A glove's air hose plugs into a controller here, by a quarter turn, with a click and a firm end to the turn. You design the socket inside the case.

Datum: mouth of the bore; y out along the plug, x across, z to the front. The plug's nose is 7.75 mm across and reaches y -6.5. Its O-ring, 8.6 mm outside with a 2 mm cord, sits at y -3.5. Two lugs, 12.4 mm over their ends, 3.5 wide, lie between y 0.4 and 2. They enter along x, and the one at +x turns to +z.

The case wall's inner face is at y 2.2. Case ribs can hold a plate 17 x 22.2 mm with its outer face at y 0 and its back at y -1.5. Behind it, 11.2 mm is free between them. The circuit board closes the ribs' front at z 11.4. Its USB socket fills the corner beyond x 4.6 and z 8.1, from y -5.3 to 2.1. An air tube of 3 mm bore goes on at the back.

Air is at -58 to +100 kPa. 30,000 a year, several pluggings a day.

Click and seal in one piece call for a springy, slippery plastic, so it is acetal, injection moulded and parted at the plate's face. Behind the plate, two slides free the nozzle's barb, which stands 0.26 mm proud of its shank.

The bore is 8 mm and 7 mm deep. It squeezes the ring by 0.3 mm on a 2 mm cord, or 15 %, and has a chamfered mouth. At 100 kPa the air pushes the socket back with 0.1 x 50 mm² = 5 N, which its plate passes to the case ribs.

In front of the plate a rim of 13.2 mm bore, 2 mm high, gives the lugs room to turn. Two stops end the turn at 90°. Two quarters of the rim are cut free, and the plate is cut away behind them, which also clears the USB socket. Each carries a small pip that overlaps the lug's corner by 0.3 mm. Bending a 1.5 mm thick arc that far, some 6.2 mm from its root, strains it by about 1.7 %.

The tube goes on a barbed nozzle of 3.3 mm, 5 mm long, with a bore that narrows from 1.9 mm to 1.8 mm at its tip.

The model, in build123d:

```python
"""Air socket."""

import math
from functools import cache
from build123d import *

DRAFT = 1
BACKWARD = Rot(0, 0, 180)
NIPPLE_D = 4.4
NIPPLE_L = 6
BARB = 1.16
BOARD_T = 1.6
BOARD_TOP = 36
BOARD_Z = BOARD_TOP - BOARD_T
AIR_Z = 23  # of the air socket
RIB_T = 1.2
NOZZLE_D = 3.3
NOZZLE_L = 5
NOZZLE_BORE = 2
PORT_D = 10.6
PORT_BORE = 8
PORT_DEPTH = 7
PORT_WALL = 1.5
PORT_PLATE = (17, 2 * (BOARD_Z - 0.3 - AIR_Z))  # the air socket is trapped by this plate, between the case's ribs and the board
LUGS, LUG_ROOM = (3.5, 1.6, 12.4), (13.2, 2)  # bayonet: width, thickness and span of the plug's lugs; diameter and depth of the room in which they turn
DETENT, DETENT_R, DETENT_ANGLE, DETENT_ROOT = 0.3, 0.6, 21.5, 2.5


def ring(place, d):
    """A circle square to the Y of a frame."""
    return Face(Wire.make_circle(d / 2, Plane(place * Rot(-90, 0, 0))))


def taper(y0, y1, d, angle=DRAFT):
    """A round along Y, d across at y0, that narrows toward y1."""
    with BuildPart() as plug:
        loft([ring(Pos(0, y0, 0), d), ring(Pos(0, y1, 0), d - 2 * abs(y1 - y0) * math.tan(math.radians(angle)))])
    return plug.part


def nipple(d=NIPPLE_D, length=NIPPLE_L, sunk=0.5):
    """A barbed nipple along Y; its shank runs on below its root."""
    with BuildPart() as barb:
        with BuildSketch(Plane.XY):
            Polygon((0, -sunk), (d / 2, -sunk), (d / 2, length / 2), (BARB * d / 2, length / 2), (d / 2 - 0.2, length), (0, length), align=None)
        revolve(axis=Axis.Y)
    return barb.part


def socket_bore():
    return [taper(0, -PORT_DEPTH, PORT_BORE + 0.06, 0.5), taper(0, -0.8, PORT_BORE + 1, 30), taper(-1, -PORT_DEPTH - PORT_WALL - NOZZLE_L, NOZZLE_BORE, 0.5)]


@cache
def make_air_socket():
    """The case's wall, 0.2 mm in front of its rim, keeps it in. Two stops end the plug's quarter turn, and two quarters of the rim, cut free, click in behind its lugs."""
    (room, deep), floor, (w, h) = LUG_ROOM, -PORT_DEPTH - PORT_WALL, PORT_PLATE
    free_end, pip = LUGS[0] / 2, math.hypot(LUGS[0], LUGS[2]) / 2 - DETENT + DETENT_R
    with BuildPart() as socket:
        with BuildSketch(Plane.XZ):
            RectangleRounded(w, h, 1)
            with Locations([(side * (free_end - 1 + w / 2), side * (DETENT_ROOT + h / 2)) for side in (-1, 1)]):
                Rectangle(w, h, mode=Mode.SUBTRACT)
            Circle(PORT_D / 2)
        extrude(amount=PORT_WALL)
        with BuildSketch(Plane.XZ):
            Circle(room / 2 + PORT_WALL)
            Circle(room / 2, mode=Mode.SUBTRACT)
            with Locations([(side * (free_end - 0.5), side * room / 2) for side in (-1, 1)]):
                Rectangle(1, 4, mode=Mode.SUBTRACT)
            with Locations([(side * (LUGS[0] + RIB_T + 0.3) / 2, -side * (room / 2 - 1.2)) for side in (-1, 1)]):
                Rectangle(RIB_T, 2.6)
            with PolarLocations(pip, 2, 90 - DETENT_ANGLE):
                Circle(DETENT_R)
        extrude(amount=-deep)
        add([taper(-PORT_WALL, floor + 0.3, PORT_D, 0.5), taper(floor + 0.3, floor, PORT_D - 0.2, 84), BACKWARD * Pos(0, -floor, 0) * nipple(NOZZLE_D, NOZZLE_L)])
        add(socket_bore(), mode=Mode.SUBTRACT)
    return socket.part


result = make_air_socket()
```
